Front cover of an air cylinder: it guides the rod, seals the barrel and stops the piston at full stroke.

- Datum: the face that the piston strikes, z = 0; +z points outward.
- Barrel: 52 mm seat, starting at a step at z = 1; the bore below it narrows from 51.3 to 50 mm. The barrel's end face is at z = 16.5, and the cover should finish flush.
- Retaining ring: inner face at z = 10.5, lugs reaching in to 43 mm diameter.
- Rod: 20 mm, sliding at up to 500 mm/s.
- Bought items to house: bush 20 x 23 x 10, rod seal 20 x 25 x 3.5, O-ring 49 x 1.5.
- Piston face: flat from 21 to 43 mm diameter, landing with 1,963 N at 10 bar and 2,945 N at 15 bar proof.
- Filtered air, -10 to 70 °C.
- 2,000 needed a year.

Bush, rod seal and barrel seat must share one axis, so this is a turned piece in 6061-T6 with all its seats cut in one chucking.

The outside is 51.92 mm, a slip fit in the seat. Its shoulder is at 10.3 mm, which leaves 0.2 mm under the ring so that the ring always goes in. Above it a 35 mm boss passes inside the lugs and ends flush.

The bush seat is 10.3 mm deep for a 10 mm bush. Pressed home, the bush lies 0.3 mm below the stop face and the piston can't strike it. The piston lands on a ring from 23.8 to 32 mm, 359 mm², at 5.5 MPa under 1,963 N.

The O-ring groove has a 49.6 mm floor, so the 1.5 mm cord is squeezed by 20% in the 52 mm seat. The rod seal sits in a 25 x 4 mm groove behind a 1.2 mm lip. The rod hole is 20.6 mm, so the rod runs on the bush and not on the aluminium.

The part in CadQuery (millimetres):

```python
"""Collar."""

import cadquery as cq

STROKE = 30
ROD_D = 20
REAR_WALL = 6  # rear face to the floor of the bore
PISTON_L = 27
COLLAR_L = 16.5
BODY_L = REAR_WALL + PISTON_L + STROKE + COLLAR_L
EDGE = 0.4  # chamfer on mouths and rims
ROOT_R = 0.5  # root of turned shoulders
SEAT_D = 52
SEAT_DEPTH = 15.5
RING_SUNK = 4
SMALL_EDGE = 0.15
RING_T = 2
RING_Z = BODY_L - RING_SUNK - RING_T
COLLAR_Z = BODY_L - COLLAR_L
COLLAR_D = SEAT_D - 0.08  # slip fit
COLLAR_STOP_D = 32
COLLAR_STOP_H = COLLAR_L - SEAT_DEPTH
COLLAR_PLAY = 0.2  # the ring always goes in; under pressure the collar rises to it, which lengthens the stroke
COLLAR_SHOULDER = RING_Z - COLLAR_Z - COLLAR_PLAY
COLLAR_LEAD = (0.1, 0.4)  # across and along; it leaves the rim a face to stand on the bore's step
BOSS_D = 35
BOSS_FILLET = 1.5
GASKET_GROOVE = 3.5
GASKET_GROOVE_W = 2
GASKET_GROOVE_D = 49.6
ROD_HOLE_D = 20.6
COLLAR_LIP = 1.2
ROD_SEAL_D = 25
ROD_GROOVE_W = 4
ROD_GROOVE = COLLAR_L - COLLAR_LIP - ROD_GROOVE_W
BUSH_D = 23
BUSH_SEAT_L = 10.3


def half_section(*points):
    """Half of a round piece's section, from (diameter, height) corners."""
    return cq.Workplane("XZ").polyline([(d / 2, z) for d, z in points]).close()


def groove(inner_d, outer_d, start, width):
    """Ring that cuts a square groove."""
    return cq.Workplane("XY", origin=(0, 0, start)).circle(outer_d / 2).circle(inner_d / 2).extrude(width)


def rim(part, d, z):
    """The round edge of that diameter at that height."""
    circles = part.edges("%CIRCLE")
    return circles.filter(lambda e: abs(2 * e.radius() - d) < 1e-4 and abs(e.Center().z - z) < 1e-4)


outside = half_section(
    (ROD_HOLE_D, 0), (COLLAR_STOP_D, 0), (COLLAR_STOP_D, COLLAR_STOP_H), (COLLAR_D - 2 * COLLAR_LEAD[0], COLLAR_STOP_H), (COLLAR_D, COLLAR_STOP_H + COLLAR_LEAD[1]),
    (COLLAR_D, COLLAR_SHOULDER), (BOSS_D, COLLAR_SHOULDER), (BOSS_D, COLLAR_L), (ROD_HOLE_D, COLLAR_L),
)
collar = (
    outside.revolve(360, (0, 0, 0), (0, 1, 0))
    .cut(cq.Workplane("XY").circle(BUSH_D / 2).extrude(BUSH_SEAT_L))
    .cut(groove(ROD_D, ROD_SEAL_D, ROD_GROOVE, ROD_GROOVE_W))
    .cut(groove(GASKET_GROOVE_D, SEAT_D, GASKET_GROOVE, GASKET_GROOVE_W))
)
collar = rim(collar, BOSS_D, COLLAR_SHOULDER).fillet(BOSS_FILLET)
collar = rim(collar, COLLAR_STOP_D, COLLAR_STOP_H).fillet(ROOT_R)
collar = rim(collar, BUSH_D, 0).chamfer(EDGE)
collar = (
    rim(collar, BOSS_D, COLLAR_L)
    .add(rim(collar, COLLAR_D, COLLAR_SHOULDER))
    .add(rim(collar, ROD_HOLE_D, COLLAR_L))
    .chamfer(SMALL_EDGE)
)

result = collar
```
